- Collects the negative side of four battery packs and shares it among eight motor controllers and two converters.
- Datum: centre of the terminal box, on the underside of its 3 mm floor.
- It rests on M6 terminals 17 mm up, in two rows at ±82 mm across. In each row, loads connect at 0, ±30 and ±168 mm along, packs at ±52 mm.
- Between the rows, 16 mm posts for the positive side rise at ±63 mm across; pack lugs with 13 mm barrels turn down at ±61 mm. Both need a free way.
- Positive lugs cross above both rows, from 41 mm up.
- Box inside: 362 × 222 mm. Pillars of 18 mm stand at ±147, ±103 mm.
- Current: about 290 A in all in hover and 960 A for seconds; up to 320 A from one pack when another has dropped out.
- 24 a year.

The terminals lie in two rows with foreign posts between them, so a solid plate is out. Two separate strips would strand one row when its packs drop out. A closed ring joins the rows at both ends and leaves the middle open.

I cut it from 4 mm copper sheet by laser and tin it, so that the contacts stay clean. It needs no bends.

The ring is 356 × 184 mm with strips 20 mm wide. Its inner edge at 72 mm clears the posts by 1 mm and the lug barrels by 4.5 mm. Its outer edge at 92 mm clears the pillars by 2 mm. The top face, at 21 mm, lies 20 mm under the positive lugs that cross it.

At a 6.4 mm hole the strip keeps (20 - 6.4) × 4 = 54 mm². If one pack's whole 320 A went one way, that would be 5.9 A/mm², for seconds only.

Fourteen holes serve ten loads and four packs.

The part in FreeCAD (millimetres):

```python
"""Minus bar. z = 0 is its underside, which lies 17 mm above the brief's datum."""

import FreeCAD as App
import Part
from FreeCAD import Vector

BAR_T = 4
RING_L = 356
RING_W = 20
MINUS_X = (-168, -30, 30, 168)
MINUS_Y = 82
FEED_X = 52
HALF_TURN = App.Rotation(Vector(0, 0, 1), 180)


def turned_pair(places):
    """These places, and the same half a turn round the middle of the aircraft."""
    return [turn.multVec(p) for turn in (App.Rotation(), HALF_TURN) for p in places]


def holes(points, d):
    return [Part.makeCylinder(d / 2, BAR_T, p) for p in points]


def bus_row(across, y):
    """Terminals in the rear half of the box and their like in the front half, with y pointing out."""
    return turned_pair([Vector(x, y, 0) for x in across])


def rounded_plate(length, width, radius):
    plate = Part.makeBox(length, width, BAR_T, Vector(-length / 2, -width / 2, 0))
    corners = [e for e in plate.Edges if e.BoundBox.ZLength > BAR_T / 2]
    return plate.makeFillet(radius, corners)


MINUS_TAPS = bus_row((*MINUS_X, 0), MINUS_Y)
MINUS_FEEDS = bus_row((-FEED_X, FEED_X), MINUS_Y)

bar = rounded_plate(RING_L, 2 * MINUS_Y + RING_W, 4)
bar = bar.cut(rounded_plate(RING_L - 2 * RING_W, 2 * MINUS_Y - RING_W, 8))
bar = bar.cut(holes(MINUS_TAPS + MINUS_FEEDS, 6.4))

result = bar
Part.show(result)
```
